Carries an ultrasonic module on a micro servo and turns with it, 90 degrees each way.

- Servo: spline 4.8 mm across, 21 teeth, rising 3 mm above the servo's collar, with a central hole for a 2 mm screw driven from above. Datum: the spline's axis and the collar's top.
- Module: HC-SR04 board, 45 x 20 mm, facing forward. Its corner holes vary by supplier from 41 x 16.5 to 43 x 17.5 mm. Chips on its back are 1.5 mm high. A four-way socket, 12.4 x 5.8 mm, points aft, centred 8.9 mm below the board's middle.
- A finger may push the module's face with 10 N.
- Nothing may stand more than 45 mm above the collar.
- The customer fits both neighbours with a screwdriver.
- 40,000 a year.

The spline, the varying hole patterns and the screw seats suit a moulding. It is ABS, parted at the plate's back, with a slide from below for the splined neck.

The plate is 2.5 thick, 50.5 wide and 34 high. A window of 16.5 x 11 lets the socket through. Four bosses, 1.8 high, hold the board clear of its 1.5 mm chips. Their slots slant by 26 degrees, so that one slot follows both the width and the height of the suppliers' patterns. Hexagonal traps behind keep the M1.6 nuts from turning.

The neck takes 2.6 of the spline and clears the collar by 0.4. Above it, a 1.8 shelf seats the centre screw. A 10 N push acts 22 above the plate's lower edge. The shelf alone would see about 54 MPa, more than ABS bears. Two 1.2 gussets bring that down to about 12 MPa, and stand 4.4 apart to pass the 3.8 screw head.

The part in CadQuery (millimetres):

```python
"""Sensor holder. z is the pan axis, z = 0 the lower edge, 2.8 above the servo's collar; the face looks to -y."""

import math
import cadquery as cq

SPLINE_TOP = 13.8
SPLINE_D, SPLINE_TEETH = 4.8, 21
HOLDER_Z = 13.6  # its lower edge; like SPLINE_TOP above the underside of the servo's ears, which lies 10.8 below the collar's top
HOLDER_W, HOLDER_H, HOLDER_T = 50.5, 34, 2.5
HOLDER_FOOT_W, HOLDER_FOOT_H = 32.5, 9.5
HOLDER_BACK = -2.1
HOLDER_WINDOW = (16.5, 11, 11.5)  # width, height, centre above the lower edge
NECK_D, NECK_H, HOLDER_SEAT = 7, 2.4, 1.8
GUSSET_T, GUSSET_PITCH = 1.2, 5.6
SONAR_UP = 22  # centre above the holder's lower edge
SONAR_BOSS = 1.8
SONAR_HOLES = [(x * 21, z * 8.5) for x in (-1, 1) for z in (-1, 1)]
SONAR_SLOT, SONAR_SLANT = 1.2, 26  # slanted slots take the HC-SR04's patterns from 41 x 16.5 to 43 x 17.5
SONAR_SLOTS = [cq.Location((x, SONAR_UP + z, 0), (0, 0, 1), math.copysign(SONAR_SLANT, x * z)) for x, z in SONAR_HOLES]
NUT_TRAP_W, NUT_TRAP_DEPTH = 3.3, 1.3


def row(count, pitch):
    return [(k - (count - 1) / 2) * pitch for k in range(count)]


def spline(play=0):
    """Micro servo spline, 4.8 across, 21 teeth."""
    radii = [SPLINE_D / 2 + play, SPLINE_D / 2 - 0.25 + play]
    return [(radii[k % 2] * math.sin(math.pi * k / SPLINE_TEETH), radii[k % 2] * math.cos(math.pi * k / SPLINE_TEETH)) for k in range(2 * SPLINE_TEETH, 0, -1)]


def drafted_slot(start, diameter, depth, taper):
    """Slot along x that narrows by taper degrees on its way up from z = start."""
    end = diameter - 2 * depth * math.tan(math.radians(taper))
    return (
        cq.Workplane("XY", origin=(0, 0, start))
        .slot2D(SONAR_SLOT + diameter, diameter)
        .workplane(offset=depth)
        .slot2D(SONAR_SLOT + end, end)
        .loft()
        .val()
    )


width, height, up = HOLDER_WINDOW
spline_end = SPLINE_TOP - HOLDER_Z

# the plate is drawn lying on its back, then stood up
outline = (
    cq.Sketch()
    .polygon([
        (-HOLDER_FOOT_W / 2, 0),
        (HOLDER_FOOT_W / 2, 0),
        (HOLDER_FOOT_W / 2, HOLDER_FOOT_H),
        (HOLDER_W / 2, HOLDER_FOOT_H),
        (HOLDER_W / 2, HOLDER_H),
        (-HOLDER_W / 2, HOLDER_H),
        (-HOLDER_W / 2, HOLDER_FOOT_H),
        (-HOLDER_FOOT_W / 2, HOLDER_FOOT_H),
        (-HOLDER_FOOT_W / 2, 0),
    ])
    .vertices()
    .fillet(1)
    .reset()
)
plate = cq.Workplane("XY").placeSketch(outline).extrude(HOLDER_T, taper=2)

flare = HOLDER_T * math.tan(math.radians(2))
window_back = cq.Sketch().rect(width, height).vertices().fillet(1).reset()
window_front = cq.Sketch().rect(width + 2 * flare, height + 2 * flare).vertices().fillet(1 + flare).reset()
window = (
    cq.Workplane("XY")
    .placeSketch(window_back, window_front.moved(cq.Location((0, 0, HOLDER_T))))
    .loft()
    .translate((0, up, 0))
)
plate = plate.cut(window)

boss = drafted_slot(HOLDER_T, 3.8, SONAR_BOSS, 2)
hole = drafted_slot(0, 1.8, HOLDER_T + SONAR_BOSS, -1)  # HC-SR04 corner holes
nut_r = NUT_TRAP_W / math.sqrt(3)  # to the nut's corners
nut_trap = (  # hexagon drawn out along the slot, keeps the nut from turning
    cq.Workplane("XY")
    .polyline([
        (SONAR_SLOT / 2 + nut_r, 0),
        (SONAR_SLOT / 2 + nut_r / 2, NUT_TRAP_W / 2),
        (-SONAR_SLOT / 2 - nut_r / 2, NUT_TRAP_W / 2),
        (-SONAR_SLOT / 2 - nut_r, 0),
        (-SONAR_SLOT / 2 - nut_r / 2, -NUT_TRAP_W / 2),
        (SONAR_SLOT / 2 + nut_r / 2, -NUT_TRAP_W / 2),
    ])
    .close()
    .extrude(NUT_TRAP_DEPTH, taper=1)
    .val()
)
for slot in SONAR_SLOTS:
    plate = (
        plate.union(cq.Workplane(obj=boss.moved(slot)))
        .cut(cq.Workplane(obj=hole.moved(slot)))
        .cut(cq.Workplane(obj=nut_trap.moved(slot)))
    )

holder = plate.rotate((0, 0, 0), (1, 0, 0), 90).translate((0, HOLDER_BACK, 0))

# shelf for the centre screw
shelf = (
    cq.Workplane("XY")
    .polyline([(-NECK_D / 2, 0), (-NECK_D / 2 - 0.1, HOLDER_BACK), (NECK_D / 2 + 0.1, HOLDER_BACK), (NECK_D / 2, 0)])
    .close()
    .extrude(HOLDER_SEAT)
    .union(cq.Workplane("XY").circle(NECK_D / 2).extrude(HOLDER_SEAT))
)
holder = holder.union(shelf)

for x in row(2, GUSSET_PITCH):
    gusset = (  # gussets beside the screw's head
        cq.Workplane("YZ", origin=(x, 0, 0))
        .polyline([(HOLDER_BACK, HOLDER_SEAT), (0.6, HOLDER_SEAT), (HOLDER_BACK, up - height / 2 - 0.2)])
        .close()
        .extrude(GUSSET_T / 2, both=True)
    )
    holder = holder.union(gusset)

neck_end = cq.Vector(0, 0, -NECK_H)
neck = cq.Solid.makeCone(NECK_D / 2 - 0.1, NECK_D / 2, NECK_H, neck_end)
socket = cq.Workplane("XY", origin=(0, 0, -NECK_H)).polyline(spline(0.02)).close().extrude(NECK_H + spline_end)
lead_in = cq.Solid.makeCone(SPLINE_D / 2 + 0.15, SPLINE_D / 2 - 0.25, 0.4, neck_end)
screw_hole = cq.Workplane("XY").circle(1.1).extrude(HOLDER_SEAT)
holder = (
    holder.union(cq.Workplane(obj=neck))
    .cut(socket)
    .cut(cq.Workplane(obj=lead_in))
    .cut(screw_hole)
)

result = holder
```
